Gear thrust of up to 40 N tries to pull a motor's rear bearing forward out of its seat, and this piece stops its outer ring. The bearing is 20 × 27 × 4 mm, its outer ring is solid from 24.7 mm diameter outwards, and it stands 0.15 mm proud of a 35.6 mm boss that has four M2 threads at 45°, 135°, 225° and 315° on a 30.6 mm circle. From the bearing's face, a spinning magnet rotor begins 2.6 mm ahead, a 22.2 mm shaft turns in the middle and fixed windings start at 37.6 mm diameter; 1,000 a year are wanted.

A flat ring does the job: 40 N over four screws is 10 N each, so 2 mm of 6061-T6 is ample. The blank is cut by laser, then drilled and countersunk in a jig and tumbled.

The bore is 25 mm. That covers the bearing's outer ring, stays off its seal and inner ring, and clears the turning shaft by 1.4 mm. The outside is 35.8 mm, which leaves 0.9 mm to the windings.

With 2 mm of thickness, the rotor spins 0.6 mm in front of the ring. No screw head may stand up there, so the M2 screws are countersunk and end flush. Because the bearing stands 0.15 mm above the boss, the ring always lands on the bearing first and clamps it.

CAD program (CadQuery, mm):

```python
"""Bearing retainer. Holds the rear bearing's outer ring"""

import math
import cadquery as cq

M2_CLEAR = 2.2
M2_SINK = 4.5
BOSS_D = 35.6  # round both rotor bearings, inside the end windings
REAR_LIP_D = 25
RETAINER_T, RETAINER_PCD, RETAINER_ANGLES = 2, 30.6, [45, 135, 225, 315]


def polar(r, angles):
    return [(r * math.cos(math.radians(a)), r * math.sin(math.radians(a))) for a in angles]


RETAINER_D = BOSS_D + 0.2

retainer = (
    cq.Workplane("XY")
    .circle(RETAINER_D / 2)
    .circle(REAR_LIP_D / 2)
    .extrude(RETAINER_T)
    .faces(">Z")
    .workplane(origin=(0, 0, 0))
    .pushPoints(polar(RETAINER_PCD / 2, RETAINER_ANGLES))
    .cskHole(M2_CLEAR, M2_SINK, 90, depth=RETAINER_T + 1)
)

result = retainer
```
